If the owner lets go of the crank while winching his boat up a ramp, this wheel and its pawl must hold the load.

- The wheel turns with a 17 mm hexagon shaft and slides onto it.
- The pawl is 6 mm thick, pivots 36 mm from the shaft's axis and is drawn in by a spring. Its holding face lies along a radius of the wheel.
- The crank may fall back 36 degrees at most before it is caught.
- Holding torque on the shaft: up to 71 N·m, arriving with a jolt.
- Between a shaft bush and the drum's flange there is 9 mm along the shaft. The parts can drift 1 mm toward each other.
- It clicks past the pawl on every haul, with little grease and in salt air.
- Yearly need: 1,000.

Twelve teeth catch the crank every 30 degrees, inside the 36 allowed. Each tooth has a radial holding face from 17 to 21 mm radius and a straight slope behind it, which lifts the pawl when winding in.

The pawl's nose is rounded by 0.7 mm, so it bears on the face only from about 18 to 21 mm radius. At 19.5 mm mean radius, 71 N·m is 3.6 kN. The contact is 3 mm high and 6 mm thick, so its pressure is about 200 MPa. Wear and the jolt matter more than that, so the wheel is 16MnCr5, laser-cut, case-hardened and zinc-plated. The tooth roots have 0.6 mm fillets, so that the hard skin does not crack from a sharp corner. Plating also charges the hard skin with hydrogen, which can crack it under load, so within four hours of plating the wheel is baked for at least 8 hours, no hotter than it was tempered.

The 6 mm thickness matches the pawl and leaves 3 mm of the 9 mm space for drift. The hexagonal hole is 17.2 mm across flats, which slides on the shaft and leaves 7 mm of metal to the tooth roots.

The part in CadQuery (millimetres):

```python
"""Ratchet."""

from math import cos, hypot, radians, sin
import cadquery as cq

PLATE = 6
SHAFT_HEX = 17
RATCHET_TEETH = 12
RATCHET_TIP = 21
RATCHET_ROOT = 17


def polar(r, angle):
    return r * cos(radians(angle)), r * sin(radians(angle))


def hexagon_hole():
    return (
        cq.Workplane("XY")
        .polygon(6, (SHAFT_HEX + 0.2) / cos(radians(30)))
        .extrude(PLATE)
        .edges("|Z")
        .fillet(0.6)
    )


ratchet = (
    cq.Workplane("XY")
    .polyline([polar(r, 360 * k / RATCHET_TEETH) for k in range(RATCHET_TEETH) for r in (RATCHET_TIP, RATCHET_ROOT)])
    .close()
    .extrude(PLATE)
    .edges("|Z")
    .filter(lambda e: hypot(e.Center().x, e.Center().y) < RATCHET_ROOT + 1)
    .fillet(0.6)
    .cut(hexagon_hole())
)

result = ratchet
```
